At the front of each rubber track on a small mower, a free-running wheel turns the track round. We need the disc of that wheel; its hub and bearings exist.

- Running diameter: 160 mm, set by the track's path.
- Hub: steel, 49.9 mm across, with a 52 mm shoulder 2 mm to one side of the track's middle plane.
- Track: the disc rolls on a rubber rail 20 mm wide. Guide horns stand on both sides, 21 mm apart at their feet and wider at their tips.
- Load: up to 1.8 kN radially, from weight and track pull, at walking speed; about 0.3 kN sideways, from the horns, when the machine skids round a turn.
- Mud and grit get between disc and horns.
- Weight counts, as the whole machine has a limit.
- 400 a year.

The disc has to be wide where it meets rubber and can be thin everywhere else. Its rim is 15 mm wide, which leaves 3 mm to the horns' feet on each side, and has 1 mm chamfers so that it doesn't cut the rail or the horns.

Inside a 6 mm deep rim, both faces slope at 45° down to a 4 mm web. At the hub the load presses on that web with 1,800 / (49.9 × 4) = 9 MPa. The sideways push matters more, as it bends the web over the 55 mm from running face to hub. Even if only a strip as wide as the hub carried it, that would make 6 × 300 × 55 / (50 × 4²) = 124 MPa, about half of S235's yield, so the web is strong enough. The dishing brings the disc from 2.1 kg to 0.9 kg.

The web is centred, so it sits against the hub's shoulder with the rim in the track's middle. The bore is 50 mm, and the disc is welded to the hub.

The blank is laser-cut from S235 plate and turned on both faces and in the bore, whose 0.1 mm of play on the hub is too fine for a laser in plate this thick. It is then powder-coated with the hub.

The part in CadQuery (millimetres):

```python
"""Front idler disc."""

import cadquery as cq

FRONT_IDLER_D = 160
IDLER_T = 15
HUB_SEAT_D = 50
DISC_RIM = 6
IDLER_WEB = 4


def mirrored(half):
    return half + [(r, -z) for r, z in half[::-1]]


def dished(d, face, web):
    """One face of a wheel disc, from its bore to its rim."""
    return [(HUB_SEAT_D / 2, web), (d / 2 - DISC_RIM - (face - web), web), (d / 2 - DISC_RIM, face), (d / 2 - 1, face), (d / 2, face - 1)]


FRONT_IDLER_DISC = mirrored(dished(FRONT_IDLER_D, IDLER_T / 2, IDLER_WEB / 2))

result = (
    cq.Workplane("XZ")
    .polyline(FRONT_IDLER_DISC)
    .close()
    .revolve(360, (0, 0, 0), (0, 1, 0))
)
```
